When power fails, a spring drops a pin beside a robot's motor shaft. This part, gripped on the shaft by friction, must run into the pin and stop the shaft.

- Shaft 29.9 mm across; this part must be free to slip round it.
- Two bronze rings, 30.2 mm inside and 43 mm outside, grip it with up to 810 N. They leave 2 mm between them.
- It slips at up to 4.5 N m, which limits the shocks that reach the gear.
- Pin: 4 mm across, parallel to the shaft, centred 32 mm from its axis. It may drop at any moment, even on top of this part.
- From rest, the shaft must be caught within 70° of turn.
- Fixed posts begin 34.7 mm from the axis.
- Dry, up to 3,030 rpm. 3,000 a year.

The 70° limit settles the number of arms. If the pin lands on an arm, the shaft can turn a full pitch before the next arm arrives. Five arms give 72°, which is too much; six give 60°. More arms would leave the pin a smaller gap to drop into.

The arms are 5 mm wide and reach radius 33.85 mm, past the pin's centre and 0.8 mm short of the posts. A disc of 25 mm radius carries them, which keeps them short. At slip the pin pushes with 4.5 / 0.032 = 141 N. At the arm's root that is 141 × 7 / (2 × 5² / 6) = 118 MPa, well within hardened C45. Root corners have 1 mm radii.

Slipping does not soften the blow of the star's own mass, though. At 3,030 rpm its 24 g carry 0.6 J. An arm bends for good at about 1,200 MPa, which is 1,430 N at the pin; by then it has sprung 0.04 mm and taken up only 0.03 J. The pin and its mount give little more, so a catch at full speed bends the arm. The shaft must therefore be slowed before the pin drops, which is asked of the control box's designer. When the mains fail or the stop button is pressed, a store of power in the box must keep drives and pins supplied for a fixed time, long enough for the motors to brake the heaviest load to below 300 rpm. Timed safety relays then cut the supply and the pin drops, whatever the drives do. At 300 rpm the star carries 0.006 J, and the rings' grip adds up to 141 N × 0.04 mm = 0.006 J while the arm springs. An arm can take these 0.012 J. At 600 rpm it would be 0.024 + 0.006 = 0.03 J, with nothing to spare.

A broken wire can still drop the pin at full speed. An arm that bends right through pushes with about 1.5 × 1,430 = 2,150 N, so 0.6 J bends it by 0.3 mm. It still stands in the pin's way, unless it cracks. That must be tried at 3,030 rpm with hardened stars in their brake, and a star caught at such speed must be replaced.

The flat shape is laser-cut, then hardened to 45 HRC so that the pin does not dent it. Both faces are ground to 2 mm, since they are the friction faces and their distance sets the spring's force. The 30.2 mm bore turns freely on the shaft.

The model, in OpenSCAD:

```openscad
// Large brake star.

$fn = 192;

shaft = 30;
star = 34;
star_root = 25;
STAR_T = 2;
STAR_ARMS = 6;
STAR_ARM_W = 5;
root_r = 1;
tip_r = 0.3;
eps = 0.01;

module star_blank() {
    circle(star_root);
    for (i = [0 : STAR_ARMS - 1])
        rotate((i + 0.5) * 360 / STAR_ARMS)
            translate([star / 2, 0])
                square([star - 0.3, STAR_ARM_W], center = true);
}

module outline() {
    // round the tips
    offset(r = tip_r) offset(delta = -tip_r)
        // fillet the roots
        offset(r = -root_r) offset(delta = root_r)
            star_blank();
}

difference() {
    linear_extrude(STAR_T) outline();
    translate([0, 0, -eps])
        cylinder(r = shaft / 2 + 0.1, h = STAR_T + 2 * eps);
}
```
